Needed: 1,500 closures a year for the lower end of a pneumatic cylinder. The closure also seats the spring that raises the piston. Heights count from its underside, which rests on a retaining ring.

- It sits in a 64 mm bore that steps in to 63 mm at height 10.2.
- It seals with an O-ring 59 x 2.5.
- A coil spring, 42 mm outside, stands in it. With the piston down, the spring's upper seat is at height 31 and the spring needs 27.5 mm.
- The piston's underside stops at height 13, on a rubber pad 3 mm thick, 45.4 mm inside and 56 mm outside. The pad must stay put without adhesive.
- Load: 1.86 kN downward at 10 bar, mostly through the pad.
- Air enters at the bore's wall, centred at height 12.5.
- 5 to 60 °C, damp compressed air.

Everything here is round, so the cap is turned from 6061-T6 bar and anodised against damp air.

Its 63.9 mm outside leaves 0.05 mm a side in the bore. At 10 mm high it has 0.2 mm of play under the step, and the pad's top comes to 13 mm as asked. The O-ring groove has a 60 mm floor and is 3.3 mm wide.

A recess of 44 mm centres the spring with 1 mm all round. Its floor is 3.5 mm thick, which gives the spring its 27.5 mm. The pad lies on the thick rim outside the recess, so the piston's force goes through the rim to the retaining ring and not through the floor.

A lip of 47 mm stands 1.5 mm above the rim, with a 46 mm neck under it. The pad's 45.4 mm hole stretches over the lip and closes in the neck, which holds it without glue.

CAD program (CadQuery, mm):

```python
"""Bottom cap."""

import cadquery as cq

EDGE = 0.3
LEAD_IN = 0.5
BIG_GROOVE_W = 3.3
BIG_GROOVE_DEEP = 2
CAP_BORE = 64
PAD_ID = 47
LIP_H, LIP_NECK_D, LIP_NECK, SPRING_ROOM = 1.5, 46, 1, 44  # the neck leaves a barb that keeps the pad on
CAP_D = 63.9
CAP_H = 10
CAP_FLOOR = 3.5
CAP_GROOVE = (CAP_BORE - 2 * BIG_GROOVE_DEEP, 4.5, BIG_GROOVE_W)

cap = (
    cq.Workplane("XY")
    .circle(CAP_D / 2)
    .extrude(CAP_H)
    .faces("<Z or >Z")
    .edges()
    .chamfer(EDGE)
)

# lip: neck, then barb
cap = (
    cap.faces(">Z")
    .workplane()
    .circle(LIP_NECK_D / 2)
    .extrude(LIP_NECK)
    .faces(">Z")
    .workplane()
    .circle(PAD_ID / 2)
    .extrude(LIP_H - LIP_NECK)
    .faces(">Z")
    .edges()
    .chamfer(EDGE)
)

# room for the spring
cap = (
    cap.faces(">Z")
    .workplane()
    .hole(SPRING_ROOM, CAP_H + LIP_H - CAP_FLOOR)
    .faces(">Z")
    .edges(cq.selectors.RadiusNthSelector(0))
    .chamfer(LEAD_IN)
)

groove_d, groove_z, groove_w = CAP_GROOVE
groove = (
    cq.Workplane("XY", origin=(0, 0, groove_z))
    .circle(CAP_BORE / 2)
    .circle(groove_d / 2)
    .extrude(groove_w)
)

result = cap.cut(groove)
```
